Design the left upright of a camera turret. Heights are above the deck, widths from the upright's centre line, in mm.

It stands against the edge of a turntable from height 4 to 11, with M3 threads at ±9, height 7.5. At height 67 the camera head's drive disc turns in a bush of 24 mm outside diameter and 6 mm length. Wires pass through at height 33.5 and come down the inner face to height 20, in a plastic guide 13 wide and 5 thick with an 11.4 mm spigot. Bush and guide must be held but removable. Outside sits a servo housing, 35 wide with a round top, tapped M2.5 at (±13.8, 31) and (±13.6, 76).

The head turns 0.5 mm off the inner face. Expect 50 N sideways at the bush, from a knock. Five a year.

Since the head passes 0.5 mm away, nothing may stand out of the inner face. I mill a plate from 6061, with its seats cut from that face so they line up.

The plate is 6 mm thick, as long as the bush. It is 35 mm wide to match the housing, which leaves 5.5 mm beside the 24 mm bore, and its top is rounded to 89.5 mm. The housing's four M2.5 screws are countersunk.

The wire guide lies in a slot 13.1 mm wide and 5 mm deep, which leaves a 1 mm skin outside, and an 11.5 mm hole takes its spigot. The slot is the weak section: at height 20 the knock gives 50 x 47 = 2,350 N mm on two strips of 22 mm together, one of them drilled for a set screw, or about 19 MPa.

Two M3 set screws from the front edge hold bush and guide. Both come out again, and the bush can be slid to its place before it is locked.

The part in build123d (millimetres):

```python
"""Left yoke."""

from itertools import pairwise
from math import acos, atan2, cos, degrees, hypot, radians, sin, tan
from build123d import *

PITCH = {2: 0.4, 2.5: 0.45, 3: 0.5, 4: 0.7, 8: 1.25}
CLEAR = {2: 2.4, 2.5: 2.9, 3: 3.4}
SUNK = {2.5: 5.6, 3: 6.72}  # ISO 10642 heads
LEAD_IN = 0.3


def turned_by(point, angle):
    c, s = cos(radians(angle)), sin(radians(angle))
    return point[0] * c - point[1] * s, point[0] * s + point[1] * c


def mirrored(*points):
    return [(side * x, y) for x, y in points for side in (-1, 1)]


TABLE_Z = 4
TABLE_T = 7
YOKE_T = 6
YOKE_W = 35
YOKE_CROWN = 72
TILT_Z = 67
FOOT_SCREWS = mirrored((9, TABLE_Z + TABLE_T / 2))
WIRE_Z = 20
WIRE_HOLE_Z = 33.5
GUIDE_W = 13
GUIDE_T = 5
GUIDE_SPIGOT_D, GUIDE_PLAY = 11.5, 0.1
CHEEK_SCREWS = mirrored((13.8, 31), (13.6, 76))
TILT_BUSH_D = 24


def band(*circles):
    """The face inside a band laid anticlockwise round circles (x, y, r); a negative r is a hollow, 0 a corner."""
    normals = []
    for (x0, y0, r0), (x1, y1, r1) in zip(circles, circles[1:] + circles[:1]):
        lean = max(-1, min(1, round((r0 - r1) / hypot(x1 - x0, y1 - y0), 12)))
        normals.append(degrees(atan2(y1 - y0, x1 - x0) - acos(lean)))

    def on(circle, angle):
        return Vector(circle[:2]) + Vector(turned_by((circle[2], 0), angle))

    edges = []
    for k, circle in enumerate(circles):
        start, end = normals[k - 1], normals[k]
        sweep = (end - start) % 360 if circle[2] > 0 else -((start - end) % 360)
        if circle[2]:
            edges.append(Edge.make_three_point_arc(on(circle, start), on(circle, start + sweep / 2), on(circle, end)))
        here, there = on(circle, end), on(circles[(k + 1) % len(circles)], end)
        if (there - here).length > 1e-4:
            edges.append(Edge.make_line(here, there))
    return Face(Wire(edges))


def section(outline):
    """The half section of a turned outline, to be revolved about z."""
    return Face(Wire.make_polygon([(d / 2, 0, z) for d, z in outline]))


class Bore(BasePartObject):
    """A hole down from the current location, in stages of (diameter, depth)."""

    def __init__(self, *stages, lead=0.0, point=False):
        outline, top = [(0, 0), (stages[0][0] + 2 * lead, 0)], -lead
        for d, depth in stages:
            outline += [(d, top), (d, -depth)]
            top = -depth
        outline.append((0, top - point * stages[-1][0] / 2 / tan(radians(59))))
        super().__init__(Solid.revolve(section(dict.fromkeys(outline)), 360, Axis.Z), mode=Mode.SUBTRACT)


class Countersunk(Bore):
    """A clearance hole for an ISO 10642 screw."""

    def __init__(self, thread, depth):
        super().__init__((CLEAR[thread], depth), lead=(SUNK[thread] - CLEAR[thread]) / 2)


def facing(origin, way):
    return Plane(origin, z_dir=way).location


def arch(low):
    """Outline of the yoke plate, from its lower edge up; y is the height over the deck."""
    return band((-YOKE_W / 2, low, 0), (YOKE_W / 2, low, 0), (0, YOKE_CROWN, YOKE_W / 2))


def upright_slot(width):
    """From where the wires cross a yoke down to where they leave it."""
    return band((0, WIRE_Z, width / 2), (0, WIRE_HOLE_Z, width / 2))


def guide_seat():
    return upright_slot(GUIDE_W + GUIDE_PLAY)


def yoke_set_screws(side):
    """Mouth and length of each set screw's hole; they stand in the front edge."""
    seats = (TILT_Z, TILT_BUSH_D), (WIRE_Z, GUIDE_W)
    return [(facing((side * YOKE_W / 2, z, YOKE_T / 2), (side, 0, 0)), (YOKE_W - d) / 2) for z, d in seats]


def way(frame, direction=(0, 0, 1)):
    return [round(v, 6) for v in (frame * Pos(direction)).position - frame.position]


cables = []


def cable(d, colour, through):
    cables.append({"d": d, "finish": f"{colour} rubber", "through": through})


def laid(d, *stretches, aside=(0, 0, 0)):
    """A stretch in straights and bends of three diameters, along corners as (body, frame, corners); aside is a wire's place in its bundle."""
    corners = [(body, (frame * Pos(at)).position) for body, frame, points in stretches for at in points]
    headings = [(there - here).normalized() for (_, here), (_, there) in pairwise(corners)]
    aside = Vector(way(stretches[0][1], aside))
    radius, through = 3 * d + aside.length, [[corners[0][0], corners[0][1] + aside, headings[0]]]
    for (body, corner), (before, after) in zip(corners[1:], pairwise(headings)):
        angle = before.get_angle(after)
        reach = radius * tan(radians(angle / 2))
        through.append([body, corner - before * reach + aside, before])
        aside = aside.rotate(Axis((0, 0, 0), before.cross(after)), angle)
        through.append([body, corner + after * reach + aside, after])
    return through + [[corners[-1][0], corners[-1][1] + aside, headings[-1]]]


def lead(d, colour, *stretches, start=()):
    cable(d, colour, [*start, *laid(d, *stretches)])


def thread(d, start, end, male=False, pitch=None):
    return {"male": male, "d": d, "pitch": pitch or PITCH[d], "from": start, "to": end}


side = 1

with BuildPart() as yoke:  # z = 0 is its outer face
    extrude(arch(TABLE_Z), YOKE_T)
    extrude(Pos(Z=YOKE_T) * guide_seat(), -GUIDE_T, mode=Mode.SUBTRACT)
    with Locations(Plane.XY.offset(YOKE_T)):
        with Locations((0, TILT_Z)):
            Bore((TILT_BUSH_D, YOKE_T), lead=LEAD_IN)
        with Locations((0, WIRE_HOLE_Z)):
            Bore((GUIDE_SPIGOT_D, YOKE_T))
        with Locations(FOOT_SCREWS):
            Bore((CLEAR[3], YOKE_T))
        with Locations(CHEEK_SCREWS):
            Countersunk(2.5, YOKE_T)
    for place, depth in yoke_set_screws(side):
        with Locations(place):
            Bore((3, depth + 1))

result = yoke.part
```
